- Datum: a shoulder on an upright acetal shaft, Ø6.7 mm below it. Above it the shaft is Ø6 for 3 mm, then tapers to Ø5.8.
- Job: hold a clutch spring down on that shaft, so that shaft, gear and spring can be handled as a unit, and serve as the shaft's upper bearing surface.
- Spring: Ø10.6 mm outside, 0.7 mm wire; its top end belongs at +2 mm. It pushes up with 7.2 N at most.
- The gear below rises to −0.6 mm when the clutch slips.
- Bearing: a greased bore, Ø8.12 mm, from +4.1 to +6.1 mm, chamfered over its lowest 0.3 mm, in a roof whose underside is at +4.1. The room below the roof is Ø12.4.
- A hub rests on top, at +6.6 mm.
- A cat's pull: 38 N sideways at the bearing, or 30 N upward along the shaft.
- Needed: 60,000 a year.

A press fit holds the unit together without a clip or a screw. The bore is 5.92 mm on the 6 mm seat, and the sleeve is pushed home on the shoulder. The spring's 7.2 N is all that the grip must hold. A 30 N pull upward goes from the shoulder into the sleeve, and from its flange into the roof.

A press fit also swells a sleeve, which would spoil the bearing. So it grips only over the 3 mm of the seat, and above that the bore opens to about 6.2 mm. The journal, Ø8, starts its bearing length more than 1 mm beyond the grip. At 38 N it carries about 2.8 MPa.

Acetal slides well and tolerates the 1.3% strain of the fit; it is injection moulded. The flange, Ø11.4 × 1.8 mm, covers the spring and stays 0.3 mm under the roof. Below it a neck, Ø8.9, centres the spring and ends level with the shoulder, clear of the rising gear.

The model, in CadQuery:

```python
"""Spring retainer."""

from math import radians, tan
import cadquery as cq

DRAFT = 0.6
SLOPE = tan(radians(DRAFT))
LEAD_IN = 0.3
WEB_T = 1.5
TOP_JOURNAL = 8
SLIP = 0.15
CLUTCH_Z = 16.4
SPRING_D = 10.6
SPRING_WIRE = 0.7
SPRING_L = 4.6
SPRING_Z = CLUTCH_Z + WEB_T
RETAINER_Z, RETAINER_D, RETAINER_T, RETAINER_NECK = SPRING_Z + SPRING_L, 11.4, 1.8, 2
RETAINER_SEAT_D, RETAINER_SEAT_L, RETAINER_GRIP = 6, 3, 0.08
SPRING_SEAT_D = SPRING_D - 2 * SPRING_WIRE - 0.3
HUB_Z = 27.1


def make_spring_retainer():
    """A flanged sleeve, pressed home on the shaft's shoulder, which makes the clutch one unit; above the flange it is the upper journal.

    Here z = 0 is the flange's underside, 2 mm above the shoulder from which the brief measures.
    """
    top = HUB_Z - RETAINER_Z
    neck_r = SPRING_SEAT_D / 2
    bore_r = (RETAINER_SEAT_D - RETAINER_GRIP) / 2
    relief_r = (RETAINER_SEAT_D + SLIP) / 2
    relief_z = RETAINER_SEAT_L - RETAINER_NECK
    return (
        cq.Workplane("XZ")
        .polyline([
            (bore_r + LEAD_IN / 2, -RETAINER_NECK),
            (neck_r, -RETAINER_NECK),
            (neck_r + RETAINER_NECK * SLOPE, 0),
            (RETAINER_D / 2, 0),
            (RETAINER_D / 2, RETAINER_T),
            (TOP_JOURNAL / 2, RETAINER_T),
            (TOP_JOURNAL / 2, top - LEAD_IN),
            (TOP_JOURNAL / 2 - LEAD_IN, top),
            (relief_r + (top - relief_z) * SLOPE, top),  # relieved, so that the press doesn't swell the journal
            (relief_r, relief_z),
            (bore_r, relief_z),
            (bore_r, -RETAINER_NECK + LEAD_IN / 2),
        ])
        .close()
        .revolve(360, (0, 0), (0, 1))
    )


result = make_spring_retainer()
```
